- Job: two of these enclose the trim weight of a pool cleaner, so 60,000 a year are needed for 30,000 cleaners.
- Datum: centre of the frame's pocket, on its mid-plane.
- Pocket: 63.6 × 23.6 mm, open at both faces. On each long side a bead 24 mm long, 1.6 mm wide and 0.6 mm high stands in at the mid-plane. One of the two lacks its middle 11 mm, where the frame's mould reaches in under a stop. Three stops close one face at 14 mm from the mid-plane.
- Contents: a stainless bar, 10 mm diameter and 40 mm long, centred along the pocket. It mustn't rattle or shift.
- The closed weight is pressed in by hand tool and must stay there without screws.
- Load: the bar's 25 g and knocks against pool walls.
- Sun, chlorinated or salt water. Tool cost matters.

One tool is cheaper than two, so the shell is made to mate with itself turned over. Half of its rim carries a 5 mm tongue and the other half the matching rebate. Solvent cement closes the lap, which suits ASA, and ASA also stands the sun.

The outside leaves 0.1 mm a side in the pocket and is 13.95 mm deep, just short of the stops. A 1 mm rounded edge leads it past the beads, which then snap into a shallow groove shared by the two halves at the seam.

Walls are 3 mm. Inside, two cradles 1.6 mm thick and 28 mm apart fit the bar's curve with 0.1 mm of play, and epoxy beds the bar in them. The shell is injection moulded in a two-plate tool, parted just above the snap groove and gated at one end.

CAD program (FreeCAD, mm):

```python
"""Weight shell. Two cradles carry the ballast, which is bedded in them with epoxy."""

import math
import FreeCAD as App
import Part
from FreeCAD import Vector

CORE_DRAFT = 0.55                       # degrees of draft, inside and out
BOND = 0.05                             # play in the laps that solvent cement welds shut
WEIGHT_L = 63.6
WEIGHT_W = 23.6
WEIGHT_HALF = 14
BEAD_H = 0.6
BEAD_W = 1.6
BEAD_L = 24
BEAD_PLAY = 0.2
SHELL_WALL, SHELL_PLAY, SHELL_LAP, SHELL_TONGUE = 3, 0.1, 5, 1.3
BALLAST_D, BALLAST_L = 10, 40
CRADLE_T, CRADLE_PITCH, CRADLE_PLAY = 1.6, 28, 0.1


def taper(length, angle=CORE_DRAFT):
    return length * math.tan(math.radians(angle))


def oblong(length, width, radius, z):
    """A rounded rectangle, as a wire at height z."""
    x, y = length / 2 - radius, width / 2 - radius
    arcs = [Part.makeCircle(radius, Vector(cx, cy, z), Vector(0, 0, 1), start, start + 90)
            for cx, cy, start in [(x, y, 0), (-x, y, 90), (-x, -y, 180), (x, -y, 270)]]
    edges = []
    for arc, following in zip(arcs, arcs[1:] + arcs[:1]):
        edges += [arc, Part.makeLine(arc.Vertexes[-1].Point, following.Vertexes[0].Point)]
    return Part.Wire(edges)


def drafted(length, width, radius, z, height):
    """A rounded block from z to z + height that narrows with the draft on its way."""
    inset = taper(abs(height))
    return Part.makeLoft([oblong(length, width, radius, z),
                          oblong(length - 2 * inset, width - 2 * inset, radius - inset, z + height)],
                         True, True)


def beads(width, play=0):
    """The two beads that stand into a pocket of this width; with play, the grooves for them."""
    l, w, h = BEAD_L + 2 * play, 2 * (BEAD_H + play), BEAD_W + 2 * play
    return [Part.makeBox(l, w, h, Vector(-l / 2, y - w / 2, -h / 2)) for y in (-width / 2, width / 2)]


def insert_shell(length, width, face, inner_face, tongues):
    """One half of a cemented box, open at z = 0. Its rounded edge leads it past the pocket's beads, which snap into a groove at the seam.
    The halves lap all round. tongues: the ends whose half of the rim has the tongue; the rest has its rebate."""
    length, width = length - 2 * SHELL_PLAY, width - 2 * SHELL_PLAY

    def inside(grow, z, height):
        return drafted(length - 2 * (SHELL_WALL - grow), width - 2 * (SHELL_WALL - grow), 0.6 + grow, z, height)

    room = inside(taper(SHELL_LAP), -SHELL_LAP, inner_face + SHELL_LAP)

    tongue = inside(SHELL_TONGUE, 0, -SHELL_LAP)
    tongue = tongue.makeChamfer(0.3, [e for e in tongue.Edges if e.CenterOfMass.z < -SHELL_LAP + 0.01])
    rebate = inside(SHELL_TONGUE + BOND, 0, SHELL_LAP + 0.3)
    if len(tongues) == 1:
        tongue = tongue.common(Part.makeBox(length, width, 20, Vector(BOND, -width / 2, -10)))
        rebate = rebate.common(Part.makeBox(length, width, 20, Vector(-length, -width / 2, -10)))

    shell = drafted(length, width, 1.6, 0, face)
    shell = shell.makeFillet(1, [e for e in shell.Edges if e.CenterOfMass.z > face - 0.01])
    if tongues:
        shell = shell.fuse(tongue).removeSplitter()
    if len(tongues) < 2:
        shell = shell.cut(rebate)
    shell = shell.cut(room)
    for groove in beads(width + 2 * SHELL_PLAY, BEAD_PLAY):
        shell = shell.cut(groove)
    return shell.removeSplitter()


def rectangle(length, width, x, z):
    a, b = length / 2, width / 2
    return Part.makePolygon([Vector(x - a, -b, z), Vector(x + a, -b, z), Vector(x + a, b, z),
                             Vector(x - a, b, z), Vector(x - a, -b, z)])


top, floor = WEIGHT_HALF - 0.05, WEIGHT_HALF - SHELL_WALL
cradle_w = WEIGHT_W - 2 * SHELL_WALL - 4
inset = taper(floor + 0.5 - 1)
ballast = Part.makeCylinder(BALLAST_D / 2 + CRADLE_PLAY, BALLAST_L, Vector(BALLAST_L / 2, 0, 0), Vector(-1, 0, 0))
cradles = []
for x in (-CRADLE_PITCH / 2, CRADLE_PITCH / 2):
    cradle = Part.makeLoft([rectangle(CRADLE_T, cradle_w, x, floor + 0.5),
                            rectangle(CRADLE_T - 2 * inset, cradle_w - 2 * inset, x, 1)], True, True)
    cradles.append(cradle.cut(ballast))

shell = insert_shell(WEIGHT_L, WEIGHT_W, top, floor, tongues=[1])
result = shell.multiFuse(cradles).removeSplitter()
Part.show(result)
```
